This lid closes the 440 mm wide hull of an outdoor tracked robot and is its load deck, for 80 kg spread over three cross ribs fixed beneath it; 100 are needed a year. Left and right are those of someone who stands at the front and faces the hull. From the hull's rear face forward, the ribs lie at 200, 370 and 540 mm, a flat deck strip carries the front seal from 715 to 754 mm, and four hinges on the left sit at 80, 285, 455 and 660 mm, each bolted to two M4 studs pressed into the lid 36 mm apart, 7 mm below deck level, on a face 2.9 mm outside the hull; the seal is 3.4 mm high when closed. A magnet 3 mm high on the deck strip, at 722 mm and 180 mm right of centre, holds the lid's free front corner down. At the rear, right of centre, a handle's feet stand 110 mm apart about 140 mm, 22 mm below the deck, and an M6 thumb screw pulls down at 180 mm, 19 mm behind the hull, onto a shelf 39 mm below the deck.

The ribs carry the load, so the sheet only has to span the 170 mm between them, reach about 200 mm past the outer two and keep rain out. It is 1.9 mm DC01, laser cut, folded and powder coated, 747 × 446 mm.

Skirts 22 mm deep on both sides and the rear stiffen the edges and hang about 17 mm below the deck, past the seal. They leave 1 mm to the hull, which puts the left skirt's outer face where the hinges want it. The front has no skirt, because it ends above the deck strip and a skirt would strike it.

The rear skirt ends above the handle's height, so a tab 134 mm wide drops 16 mm further and gives the feet something to be welded to. Near the tab's right end a 30 mm lug folds outward onto the shelf, with an 8.7 mm hole for an M6 clinch nut. The skirts close at the rear corners.

CAD program (FreeCAD, mm):

```python
"""Lid. x runs from front to rear, with the hull's rear face at 800; z is up, with the deck at 382; +y is the left side, seen from the front."""

import math

import FreeCAD as App
import Part
from FreeCAD import Vector

LID_T = 1.9
BEND_R = 3
BREAK = 0.5
BRUSHED = 0.3
CLINCH = {5: (6.4, 8.7, 2), 6: (8.7, 11, 4)}  # shank, body, height
HULL_W = 440
DECK_Z = 382
REAR_X = 800
RIM = 20
HULL_Y = HULL_W / 2
LID_X, SKIRT, LID_PLAY = 56, 22, 1
SEAL_GAP = 3.4
LID_Z = DECK_Z + SEAL_GAP + LID_T
LID_Y, LID_END = HULL_Y + LID_PLAY + LID_T, REAR_X + LID_PLAY + LID_T
HINGE_XS = (140, 345, 515, 720)
HINGE_Z = 364
HINGE_STUD_X = 18
HINGE_STUD_UP = 11
HANDLE_AT = (-140, 360)
TAB_W, TAB_DROP = 134, 16  # the rear skirt is deeper under the handle
LATCH_Y = -180
LATCH_Z = 343
LATCH_W = 30
LATCH_OUT = 19
LATCH_REACH = 30


def block(x0, x1, y0, y1, z0, z1):
    corner = Vector(min(x0, x1), min(y0, y1), min(z0, z1))
    return Part.makeBox(abs(x1 - x0), abs(y1 - y0), abs(z1 - z0), corner)


def rounded_line(points, radii):
    """The edges of a line through the points, with its square corners rounded."""
    edges, start = [], points[0]
    for a, corner, b, r in zip(points, points[1:], points[2:], radii):
        before, after = (corner - a).normalize(), (b - corner).normalize()
        first, last = corner - before * r, corner + after * r
        middle = corner + (after - before) * (r * (1 - math.sqrt(0.5)))
        edges.append(Part.LineSegment(start, first).toShape())
        edges.append(Part.Arc(first, middle, last).toShape())
        start = last
    edges.append(Part.LineSegment(start, points[-1]).toShape())
    return edges


def bent_section(line, t, normal):
    """The section of a bent sheet: line is one face, and the metal lies to its left, seen against the normal."""
    ways = [(b - a).normalize() for a, b in zip(line, line[1:])]
    lefts = [normal.cross(w) for w in (ways[0], *ways, ways[-1])]
    other = [point + (a + b) * (t / (1 + a.dot(b))) for point, a, b in zip(line, lefts, lefts[1:])]
    to_left = [a.cross(b).dot(normal) > 0 for a, b in zip(ways, ways[1:])]
    edges = rounded_line(line, [BEND_R + t if left else BEND_R for left in to_left])
    edges.append(Part.LineSegment(line[-1], other[-1]).toShape())
    edges += rounded_line(other[::-1], [BEND_R if left else BEND_R + t for left in to_left[::-1]])
    edges.append(Part.LineSegment(other[0], line[0]).toShape())
    return Part.Face(Part.Wire(edges))


def brush(sheet, t, edge, where):
    """Breaks the cut edges of a sheet on both sides, but for its round holes."""
    cuts, skin = [], []
    for f in sheet.Faces:
        if any(abs(e.Length - t) < 1e-3 for e in f.Edges) and 2 * f.Area / f.OuterWire.Length < t:
            cuts += f.Edges
        else:
            skin += [e for e in f.Edges if len(e.Vertexes) > 1]
    return sheet.makeChamfer(edge, [e for e in cuts if where(e.CenterOfMass) and any(e.isSame(s) for s in skin)])


low, out = LID_Z - SKIRT, BEND_R + LID_T

top = [Vector(LID_X, y, z) for y, z in ((LID_Y, low), (LID_Y, LID_Z), (-LID_Y, LID_Z), (-LID_Y, low))]
lid = bent_section(top, LID_T, Vector(1, 0, 0)).extrude(Vector(LID_END - out - LID_X, 0, 0))

rear_y = LID_Y - out
rear = [Vector(x, -rear_y, z) for x, z in ((LID_END, low), (LID_END, LID_Z), (REAR_X - RIM, LID_Z))]
parts = [bent_section(rear, LID_T, Vector(0, -1, 0)).extrude(Vector(0, 2 * rear_y, 0))]

for side in (-1, 1):  # the skirts close at the rear corners
    parts.append(block(LID_END - out, LID_END, side * (LID_Y - LID_T), side * LID_Y, low, LID_Z - out - BREAK))
    parts.append(block(LID_END - LID_T, LID_END, side * (LID_Y - out), side * (LID_Y - LID_T - BREAK), low, LID_Z - out - BREAK))

# tab for the handle
tab = block(LID_END - LID_T, LID_END, HANDLE_AT[0] - TAB_W / 2, HANDLE_AT[0] + TAB_W / 2, low - TAB_DROP, low + TAB_DROP)
parts.append(tab.makeFillet(5, [e for e in tab.Edges if e.BoundBox.XLength > LID_T / 2]))

lug = [Vector(x, LATCH_Y - LATCH_W / 2, z) for x, z in (
    (REAR_X + LATCH_REACH, LATCH_Z + LID_T), (LID_END, LATCH_Z + LID_T), (LID_END, low))]  # for the thumb screw
parts.append(bent_section(lug, LID_T, Vector(0, -1, 0)).extrude(Vector(0, LATCH_W, 0)))

lid = lid.multiFuse(parts).removeSplitter()

holes = [Part.makeCylinder(CLINCH[6][0] / 2, 2 * LID_T, Vector(REAR_X + LATCH_OUT, LATCH_Y, LATCH_Z - LID_T / 2))]
for x in HINGE_XS:
    for way in (-1, 1):
        at = Vector(x + way * HINGE_STUD_X, LID_Y - 1.5 * LID_T, HINGE_Z + HINGE_STUD_UP)
        holes.append(Part.makeCylinder(4 / 2, 2 * LID_T, at, Vector(0, 1, 0)))
lid = lid.cut(holes)

lid = brush(lid, LID_T, BRUSHED, lambda at: at.x < REAR_X - RIM or at.z < LID_Z - out - 2 * BREAK)  # not in the reliefs of the rear corners

result = lid
Part.show(result)
```
